In a tendon-driven hand, a turning screw draws this nut along, and the nut draws one or two finger cords. Origin on the screw's axis; y up, x sideways.

1. Screw: M4 x 0.7, stainless, greased; up to 50 mN m.
2. A fixed 2 mm hardened rod, parallel to the screw at y 6.3, must keep the nut from turning.
3. Cords: 0.8 mm braid at x ±4.9, y -3.2. Some nuts pull one cord, some both. Each ends behind the nut in an eye spliced round a 3.2 mm grooved ball. The splice must pass through.
4. Pull: 96 N moving, up to 200 N standing.
5. Travel 15.7 mm on 25.5 mm of thread.
6. Room: the next nut is 13 mm away sideways, motors lie at y -5, a circuit board at y 8.5.
7. All four in a hand should be interchangeable: 1,200 a year.

Brass C360 runs well on a greased stainless screw and cuts cleanly, so the nut is milled from it, with thread, rod hole and cord eyes in one set-up that keeps them parallel.

The outline is a triangle with rounded corners, one round the rod and one round each cord. At 12.7 mm wide it leaves 0.3 mm to its neighbour. Every nut has both eyes, so one part serves all four places.

It is 8 mm long, twice the screw's diameter, and still fits the thread with its travel. The rod hole is 2.03 mm. The screw's torque puts 50/6.3 = 8 N on the rod, and a single cord, off centre, tilts the nut against it.

Each eye is 1.5 mm, to pass the splice, and widens to 1.9 mm at the front so that the cord meets no sharp edge. Behind, a 90 degree cone seats the ball. The cone breaks out at the corner, but the ball touches on a 2.3 mm circle, which is still whole.

CAD program (build123d, mm):

```python
"""Drive nut."""

from build123d import *

SUB = Mode.SUBTRACT
SCREW_D = 4
ROD_D = 2
ROD_RISE = 6.3
NUT_PLAY = 0.03
EYE_X = 4.9
EYE_DROP = 3.2
NUT_EYE, EYE_MOUTH, BALL_SEAT = 1.5, 1.9, 4.4  # a nut's eye passes a splice; its mouth, and the 90 degree seat of the ball end
NUT_L = 8


def turned(points, axis=Axis.Z):
    """A profile of (radius, position) turned about the z or the y axis."""
    return Solid.revolve(Face(Wire.make_polygon([Vector(r, 0, 0) + axis.direction * h for r, h in points])), 360, axis)


def nut_circles():
    """Centres of the nut's three rounded corners, and their radius."""
    return [(EYE_X - 0.3, -EYE_DROP + 0.4), (0, ROD_RISE + 0.1), (0.3 - EYE_X, -EYE_DROP + 0.4)], 1.75


corners, r = nut_circles()
with BuildPart() as nut:
    with BuildSketch():
        Polygon(*corners, align=None)
        offset(amount=r)
        Circle(SCREW_D / 2, mode=SUB)
        with Locations((0, ROD_RISE)):
            Circle((ROD_D + NUT_PLAY) / 2, mode=SUB)
    extrude(amount=NUT_L)
    eye, mouth, seat = NUT_EYE / 2, EYE_MOUTH / 2, BALL_SEAT / 2
    with Locations((EYE_X, -EYE_DROP), (-EYE_X, -EYE_DROP)):  # eyes of the tendons, with the seats of their ball ends
        add(turned([(0, 0), (mouth, 0), (eye, mouth - eye), (eye, NUT_L - seat + eye), (seat, NUT_L), (0, NUT_L)]), mode=SUB)

result = nut.part
```
